An equipment box on the back of a test vehicle needs its two sides closed against spray and fingers. Take the frame's rear edge at deck height as zero. The top rail's slot runs at 358 mm height and the rear post's slot at 15 mm from the edge; both take M6 nuts anywhere. The frame's top is at 373 mm, and a front post, 30 mm wide and with the same slot in its outer face, starts 530 mm from the rear edge. Below, a folded cover reaches a height of 128 mm between 123 and 407 mm from that edge, then slopes down to about 32 mm at the front post. Suspension brackets stand outside the frame, up to 124 mm high, at 125 to 145 and 385 to 405 mm. There is no load but wind, spray and hands. 120 a year.

Only wind and hands push on this panel, so 2 mm of 5052 sheet is enough, cut by laser and powder coated. It stays flat: a fold would add work and get in the way of the frame.

The lower edge does the real fitting. It follows the folded cover with a gap of 1.5 mm on the level part and about 0.7 mm on the slope, so the two don't rub. Along the level part that also lifts it over the suspension brackets, which end 5.5 mm lower. Behind the rear bracket it drops to 1 mm above deck height and closes the corner there.

Five M6 screws hold it: two in the top rail, two in the rear post and one in the front post, 545 mm from the rear edge and 60 mm high. The panel covers the whole front post, to 560 mm from the rear edge, and its lower edge runs on there at the same slope. A panel that stops short of that post lets spray in, and its lower front corner has no frame behind it: a hand's push of 50 N bends the corner in by about 35 mm (a strip 310 mm long and 300 mm wide: 50 × 310³ / (3 × 70,000 × 200)). With the corner screwed to the post, the softest spot is the middle of the lower edge, 214 mm below the top rail. The same push bends it in by about 12 mm (50 × 214³ / (3 × 70,000 × 200)), and it springs back.

The gap over the cover would still let spray in. So a foam strip 10 mm wide and 5 mm high is stuck on the cover along its edge, from post to post, before the panel goes on. It stands 2 mm out from that edge, presses on the panel's inside and shuts the gap. With no left or right features, the same panel turned over fits the other side.

The part in FreeCAD (millimetres):

```python
"""Box side panel. Its lower edge follows the axle cover and clears the pivot brackets.

x runs rearward from the vehicle's middle, with the frame's rear edge at 1200; y is the height above the ground, with the deck at 370.
"""

import FreeCAD as App
import Part
from FreeCAD import Vector

CLEAR = {3: 3.4, 4: 4.5, 5: 5.5, 6: 6.6, 8: 9, 10: 11, 12: 13}
RAIL_H = 150
POST = 30
DECK_LOW = 220
DECK_TOP = DECK_LOW + RAIL_H
DECK_X = 640
SKIN_T = 4
PANEL_T = 2
SKIN_TOP = DECK_TOP + SKIN_T
MODULE_END = 1200
MODULE_TOP = 496
COVER_RIDGE = (793, 1077)
COVER_FLANGE = 598
COVER_SKIRT = 325
COVER_B_LINE = [(COVER_FLANGE, SKIN_TOP), (DECK_X, SKIN_TOP), (COVER_RIDGE[0], MODULE_TOP), (COVER_RIDGE[1], MODULE_TOP), (MODULE_END, SKIN_TOP + 2), (MODULE_END, COVER_SKIRT)]


def cover_z(x):
    """The underside of an axle cover at x."""
    (x0, z0), (x1, z1) = next((a, b) for a, b in zip(COVER_B_LINE, COVER_B_LINE[1:]) if a[0] <= x <= b[0])
    return z0 + (z1 - z0) * (x - x0) / (x1 - x0)


BOX_TOP = 743
BOX_POST_X = (DECK_X + POST / 2, MODULE_END - POST / 2)
BOX_RAIL_Z = BOX_TOP - POST / 2
SIDE_SCREWS_X, SIDE_SCREWS_Z, SIDE_FRONT_SCREW_Z = (810, 1060), (480, 685), 430
SIDE_PANEL_FROM = DECK_X  # it covers the front post, which backs its lower corner


def plate(points, thickness, holes):
    """A flat plate on z = 0 with round holes (x, y, diameter)."""
    corners = [Vector(x, y, 0) for x, y in points]
    body = Part.Face(Part.makePolygon(corners + corners[:1])).extrude(Vector(0, 0, thickness))
    for x, y, d in holes:
        body = body.cut(Part.makeCylinder(d / 2, thickness, Vector(x, y, 0)))
    return body


def m6(places):
    return [(x, y, CLEAR[6]) for x, y in places]


SIDE_SCREWS = [(x, BOX_RAIL_Z) for x in SIDE_SCREWS_X] + [(BOX_POST_X[1], z) for z in SIDE_SCREWS_Z] + [(BOX_POST_X[0], SIDE_FRONT_SCREW_Z)]

# A foam strip on the cover shuts the gap under this edge.
edge = [(x, cover_z(x) + PANEL_T + 1.5) for x in (SIDE_PANEL_FROM, *COVER_RIDGE)]
panel = plate([*edge, (COVER_RIDGE[1], DECK_TOP + 1), (MODULE_END, DECK_TOP + 1), (MODULE_END, BOX_TOP), (SIDE_PANEL_FROM, BOX_TOP)], PANEL_T, m6(SIDE_SCREWS))

result = panel
Part.show(result)
```
